Two pump shafts leave the aft wall of a submarine's dry box and must stay in line with pumps held by a stern plate. The thin hull can't ensure that, so a separate piece ties them together.

- Datum: the box's aft face, centreline, hull base.
- Box: 2.5 mm dowels at x = ±8 and M3 threads at x = ±23.5, all 52 mm high.
- Stern plate: its foot lies 61 mm high, from 159 to 180 mm aft, with M3 screws at x = ±11, 164 and 173 mm aft. A key, 6 wide and 2 deep, under the foot reaches to 160 mm aft.
- Intake ducts: lugs at 61 mm high, M3 screws at x = ±16.5, 75 mm aft. Under each lug a lip, 3 wide, 3 deep and 8 long, runs along the frame's side from x = ±18.1 outward, and stops on the frame 79.5 mm aft.
- A 13 mm bellows leaves the box on the centreline, 66 mm high.
- Round the box end: 20 mm heads of two cooling bolts at x = ±38.4, 62 mm high; below, the aft saddle, up to 46 mm high.
- The belly lies about 52 mm high under the foot.
- Load: 210 N forward, 80 mm high and 51 mm off the centreline.
- Pool water; 60 a year.

The dowels and the key decide the shape: a straight channel, 36 x 14 mm, open below, with 3 mm sides and a 2.5 mm top. I print it in PETG on its flat top, so all the 61 mm seats lie in one plane and the layers run along the load.

The box end has a 56 mm flange, 5 mm thick, with 2.6 mm dowel holes and a notch for the bellows. The last 22 mm aft is solid and stands on the belly. Its keyway is 6.3 mm wide with a flared mouth, so the stern unit slides in and stops at its end. M3 inserts take the screws of stern plate and ducts.

The 210 N acts about 25 mm above the channel's middle. At the windows in its top I find 22 MPa of tension at the lower edge from that, and 7 more from the sideways offset on the side away from the load. The 2 direct is compression and comes off, which leaves about 27 MPa. That is high for printed PETG, so it needs a knock test.

The part in build123d (millimetres):

```python
"""Keel frame. A channel, open below, from the box's aft wall to the sill under the stern plate. x runs to starboard, y forward from the hull's stern edge, z up from the hull base; the box's aft face is at y = 192."""

import math
from functools import cache
from build123d import *

SIDES = (-1, 1)  # port, starboard
GLUE = 0.1  # bond line
SEAM = 0.4  # between the shells' inner faces at the rim
RIM = [(88, 0, 60), (98, 9, 62), (108, 23, 65), (118, 39, 67), (136, 67, 70), (158, 96, 73), (183, 122, 76), (208, 147, 80),
       (232, 177, 83), (251, 207, 85), (264, 235, 87), (271, 264, 88), (274, 296, 89), (272, 329, 89), (265, 363, 88),
       (251, 394, 86), (229, 417, 84), (200, 433, 83), (170, 445, 82), (140, 456, 83), (110, 466, 86), (95, 472, 89), (81, 478, 92)]
BOW_Y = 534
BELLY_SPOTS = [(0, 0, 54), (28, 0, 55.5), (52, 0, 58), (72, 0, 59), (0, 30, 50), (0, 80, 37), (0, 140, 20), (0, 210, 8), (0, 294, 5), (0, 380, 8),
               (0, 440, 21), (0, 490, 42), (0, 534, 65), (45, 503, 70), (70, 30, 55), (70, 80, 43), (70, 140, 28), (70, 210, 16),
               (70, 294, 11), (70, 380, 18), (70, 430, 40), (130, 130, 56), (130, 200, 44), (130, 294, 38), (130, 380, 48),
               (200, 220, 68), (200, 294, 66), (200, 370, 70)]
MESH = 14  # spacing of the stations that the skin is lofted through
HATCH_Y = 294
BELLY_SEAT = 4.5
BELLY_HATCH = (100, 3)
JET_Z = 80
PLATE_Y = 9
PLATE_T = 3
BORE_LEAD = 0.5  # lead-in of the dowel holes
PITCH_ARM = 14  # pitch rod and its bellows below the pump shafts
PITCH_Z = JET_Z - PITCH_ARM
SILL_Z = 61
SILL_L = 22
SILL_SCREWS = [(s * 11, y) for s in SIDES for y in (19, 28)]
KEEL_HALF, KEEL_H, KEEL_T, KEEL_FLANGE = 18, 14, 2.5, (56, 5)
KEEL_WINDOWS, KEEL_WINDOW_W = [(40, 104), (128, 187)], 22  # from y to y
KEEL_SCREWS, KEEL_DOWELS = [(s * 23.5, 52) for s in SIDES], [(s * 8, 52) for s in SIDES]  # x, z
DOWEL = (2.5, 10)
KEY = (6, 20, 2)  # under the stern plate's foot: it leads the stern unit in, and stops it
DUCT_SCREW = (16.5, 117)
DUCT_PAD = 9
BOX_L = 200
BOX_Y = 300
FLANGE = 8
BOX_AFT = BOX_Y - BOX_L / 2 - FLANGE
WEB_T = 3
HANG = (Align.CENTER, Align.CENTER, Align.MAX)
X = Vector(1, 0, 0)
Y = Vector(0, 1, 0)


def across(y):
    """Sketch plane across the boat at y: its axes are x and z, and it extrudes aft."""
    return Plane.XZ.offset(-y)


def facing(origin, z_dir, x_dir=None):
    """A place at origin with the piece's z along z_dir."""
    return Plane(origin, x_dir=x_dir or (Y if abs(z_dir.X) > 0.9 else X), z_dir=z_dir).location


def faired(spots):
    """Height z(x, y) of a springy sheet bent through the spot heights."""
    def terms(x, y):
        return [(math.hypot(x - s[0], y - s[1]) / 100) ** 3 for s in spots] + [1, x / 100, y / 100]
    rows = [terms(x, y) + [z] for x, y, z in spots]
    rows += [[r[len(spots) + i] for r in rows] + [0] * 4 for i in range(3)]
    for i in range(len(rows)):
        rows[i:] = sorted(rows[i:], key=lambda r: -abs(r[i]))
        rows[i] = [v / rows[i][i] for v in rows[i]]
        rows = [r if k == i else [a - r[i] * b for a, b in zip(r, rows[i])] for k, r in enumerate(rows)]
    return lambda x, y: sum(r[-1] * t for r, t in zip(rows, terms(x, y)))


def flattened(z, x, y, level, inner, outer):
    """Blends a height into the round flat for a hatch."""
    u = min(1, max(0, (math.hypot(x, y - HATCH_Y) - inner) / (outer - inner)))
    return level + (z - level) * u * u * (3 - 2 * u)


@cache
def belly_sheet():
    half = [(x, y, z - SEAM / 2) for x, y, z in RIM] + BELLY_SPOTS
    return faired(half + [(-x, y, z) for x, y, z in half if x])


def belly_z(x, y):
    return flattened(belly_sheet()(x, y), x, y, BELLY_SEAT, BELLY_HATCH[0] / 2 + 4, 115)


def raised(height, x, y, lift):
    """A height field, raised by `lift` square to itself."""
    return height(x, y) + lift * math.hypot(1, height(x + 0.5, y) - height(x - 0.5, y), height(x, y + 0.5) - height(x, y - 0.5)) if lift else height(x, y)


def lofted(height, x0, x1, lift, back):
    """The solid between a raised height field and the level `back`."""
    count = round((x1 - x0) / MESH)
    stations = []
    for y in range(-2 * MESH, BOW_Y + 2 * MESH, MESH):
        points = [(x, y, raised(height, x, y, lift)) for x in (x0 + (x1 - x0) * k / count for k in range(count + 1))]
        corners = [points[-1], (x1, y, back), (x0, y, back), points[0]]
        stations.append(Wire([Edge.make_spline(points, parameters=list(range(count + 1))), *map(Edge.make_line, corners, corners[1:])]))
    return Solid.make_loft(stations)


@cache
def over_belly(lift):
    return lofted(belly_z, -21 * MESH, 21 * MESH, lift, 200)


KEEL_AFT, DOWEL_HOLE = PLATE_Y + PLATE_T + 0.2, DOWEL[0] + 0.1

from_aft = (Align.CENTER, Align.MIN, Align.MAX)
with BuildPart() as frame:
    with Locations((0, KEEL_AFT, SILL_Z)):
        Box(2 * KEEL_HALF, BOX_AFT - KEEL_AFT, KEEL_H, align=from_aft)
    with Locations((0, KEEL_AFT + SILL_L, SILL_Z - KEEL_T)):
        Box(2 * (KEEL_HALF - WEB_T), BOX_AFT, KEEL_H, align=from_aft, mode=Mode.SUBTRACT)
    with BuildSketch(Plane.XY.offset(SILL_Z)):
        for start, end in KEEL_WINDOWS:
            with Locations((0, (start + end) / 2)):
                RectangleRounded(KEEL_WINDOW_W, end - start, 4)
    extrude(amount=-KEEL_T, mode=Mode.SUBTRACT)
    with BuildSketch(across(BOX_AFT)):  # flange on the box, notched for the pitch rod's bellows
        with Locations((0, SILL_Z - KEEL_H / 2)):
            Rectangle(KEEL_FLANGE[0], KEEL_H)
    extrude(amount=KEEL_FLANGE[1])
    with Locations(facing((0, BOX_AFT, PITCH_Z), Y)):
        Hole(8.5, KEEL_FLANGE[1] + 4)
    with Locations(*[facing((x, BOX_AFT, z), Y) for x, z in KEEL_SCREWS]):
        Hole(1.7, KEEL_FLANGE[1])
    with Locations(*[facing((x, BOX_AFT, z), Y) for x, z in KEEL_DOWELS]):
        CounterSinkHole(DOWEL_HOLE / 2, DOWEL_HOLE / 2 + BORE_LEAD, KEEL_FLANGE[1], 90)
    pads = [(s * DUCT_SCREW[0], DUCT_SCREW[1], SILL_Z) for s in SIDES]
    with Locations(*pads):
        Box(DUCT_PAD, DUCT_PAD, 7, align=HANG)
    with Locations(*pads, *[(x, y, SILL_Z) for x, y in SILL_SCREWS]):
        Hole(2, 5.5)  # M3 heat-set inserts
    with BuildSketch(Plane.XY.offset(SILL_Z)):  # keyway, with a flared mouth
        half, end = KEY[0] / 2 + 0.15, PLATE_Y + PLATE_T + KEY[1]
        Polygon((half + 2, KEEL_AFT), (half, KEEL_AFT + 4), (half, end), (-half, end), (-half, KEEL_AFT + 4), (-half - 2, KEEL_AFT), align=None)
    extrude(amount=-KEY[2] - 0.4, mode=Mode.SUBTRACT)
    add(Pos(0, 0, GLUE) * over_belly(0), mode=Mode.INTERSECT)

result = frame.part
```
